Four driven wheels carry the rear of a robot along the lower flange of an IPE 120 beam. Distances are from the beam's middle outward.

- The flange's edge is at 32; allow 2 to 3 of side play. The wheel's centre is 36 above the flange.
- A sealed double-row bearing, 20 × 47 × 20.6, sits from 16 to 36.6 on a fixed axle. Beyond it the axle is 26 thick, up to a side plate at 72.
- Two 06B chains (pitch 9.525) run in planes at 48.5 and 63.5. The inner one links two wheels whose centres are 90.5 apart, without a tensioner. The outer one comes from the gearbox.
- Load is 1.9 kN a wheel, with up to 18 N m through the chains, at 133 rpm.
- Dusty, damp air; bedding may lie on the rail.
- 240 a year.

Tread, guiding flange and chain teeth all turn together, so they are one piece of C45. There is then no key or joint to work loose in a space only 61 long. It is turned, the two rows of teeth are milled on its back, the tread is induction hardened against wear, and the whole is blackened.

The tread is 72 across, from 11 to 34.5. The 88 mm flange begins there, 2.5 outside the beam's edge.

Each row has 19 teeth. With wheel centres 90.5 apart, 2 × 90.5 / 9.525 + 19 gives 38 links, an even number, so the link chain closes without a cranked link or a tensioner.

The outer ring turns under the load, so it is pressed into its seat against a shoulder at 36.6. A groove for a circlip holds the other side. Beyond, the bore is 30, which clears the axle by 2 all round and leaves 8.5 of wall in the neck. The wheel ends at 66, about 6 short of the side plate.

The part in CadQuery (millimetres):

```python
"""Drive wheel."""

import math
import cadquery as cq

CHAIN_06B = (9.525, 6.35, 5.72, 1.3, 8.2, 5.3)
CHEEK_X = 82
TREAD_D, FLANGE_D, WHEEL_X = 72, 88, (11, 34.5, 40)
WHEEL_TEETH = 19
LINK_PLANE = 48.5
TRAVEL_PLANE = 63.5
WHEEL_BEARING, WHEEL_BEARING_X = (20, 47, 20.6), 16  # double-row ball bearing 3204
WHEEL_NECK, WHEEL_BORE, WHEEL_RELIEF = 47, 30, 40
TREAD_FILLET = 0.8


def span(size, middle=0):
    return middle - size / 2, middle + size / 2


def polar(length, angle, start=(0, 0)):
    return start[0] + length * math.cos(math.radians(angle)), start[1] + length * math.sin(math.radians(angle))


def tooth_gap(chain, count):
    """Half a gap that looks along +x: the floor of the seat, its end, and the top of the flank."""
    r, seat = chain[0] / 2 / math.sin(math.pi / count), chain[1] / 2 + 0.15
    end = polar(seat, 120, (r, 0))
    return (r - seat, 0), end, polar(0.55 * chain[1], 30, end)


def toothed(chain, count, between):
    """A sprocket row between two heights."""
    floor, end, top = tooth_gap(chain, count)
    tip_r, tip_angle = math.hypot(*top), math.degrees(math.atan2(top[1], top[0]))
    end_r, end_angle = math.hypot(*end), math.degrees(math.atan2(end[1], end[0]))
    pitch = 360 / count

    row = cq.Workplane("XY", origin=(0, 0, between[0])).moveTo(*polar(tip_r, -tip_angle))
    for k in range(count):
        middle = k * pitch
        row = (
            row.lineTo(*polar(end_r, middle - end_angle))
            .threePointArc(polar(floor[0], middle), polar(end_r, middle + end_angle))
            .lineTo(*polar(tip_r, middle + tip_angle))
            .threePointArc(polar(tip_r, middle + pitch / 2), polar(tip_r, middle + pitch - tip_angle))
        )
    return row.close().extrude(between[1] - between[0])


BEARING_SHOULDER = WHEEL_BEARING_X + WHEEL_BEARING[2]
WHEEL_SEAT_D = WHEEL_BEARING[1] - 0.02
WHEEL_GROOVE = (49.5, 1.85)
WHEEL_SEAT = [(WHEEL_SEAT_D / 2 + 0.5, WHEEL_X[0]), (WHEEL_SEAT_D / 2, WHEEL_X[0] + 0.5), (WHEEL_SEAT_D / 2, BEARING_SHOULDER),
              (WHEEL_RELIEF / 2, BEARING_SHOULDER), (WHEEL_RELIEF / 2, BEARING_SHOULDER + 1.5), (WHEEL_BORE / 2, BEARING_SHOULDER + 1.5)]
TEETH_X = [span(CHAIN_06B[5], plane) for plane in (LINK_PLANE, TRAVEL_PLANE)]

# tread, flange and neck
wheel = (
    cq.Workplane("XZ")
    .moveTo(0, WHEEL_X[0])
    .lineTo(TREAD_D / 2 - 1, WHEEL_X[0])
    .lineTo(TREAD_D / 2, WHEEL_X[0] + 1)
    .lineTo(TREAD_D / 2, WHEEL_X[1] - TREAD_FILLET)
    .tangentArcPoint((TREAD_FILLET, TREAD_FILLET), relative=True)
    .lineTo(FLANGE_D / 2 - 1, WHEEL_X[1])
    .lineTo(FLANGE_D / 2, WHEEL_X[1] + 1)
    .lineTo(FLANGE_D / 2, WHEEL_X[2] - 1)
    .lineTo(FLANGE_D / 2 - 1, WHEEL_X[2])
    .lineTo(WHEEL_NECK / 2, WHEEL_X[2])
    .lineTo(WHEEL_NECK / 2, TEETH_X[1][1])
    .lineTo(0, TEETH_X[1][1])
    .close()
    .revolve(360, (0, 0, 0), (0, 1, 0))
)

for row in TEETH_X:
    wheel = wheel.union(toothed(CHAIN_06B, WHEEL_TEETH, row))

# bearing seat and bore
seat = (
    cq.Workplane("XZ")
    .polyline([(0, WHEEL_X[0]), *WHEEL_SEAT, (WHEEL_BORE / 2, CHEEK_X), (0, CHEEK_X)])
    .close()
    .revolve(360, (0, 0, 0), (0, 1, 0))
)
groove = (
    cq.Workplane("XY", origin=(0, 0, WHEEL_BEARING_X - WHEEL_GROOVE[1]))
    .circle(WHEEL_GROOVE[0] / 2)
    .extrude(WHEEL_GROOVE[1])
)

result = wheel.cut(seat).cut(groove)
```
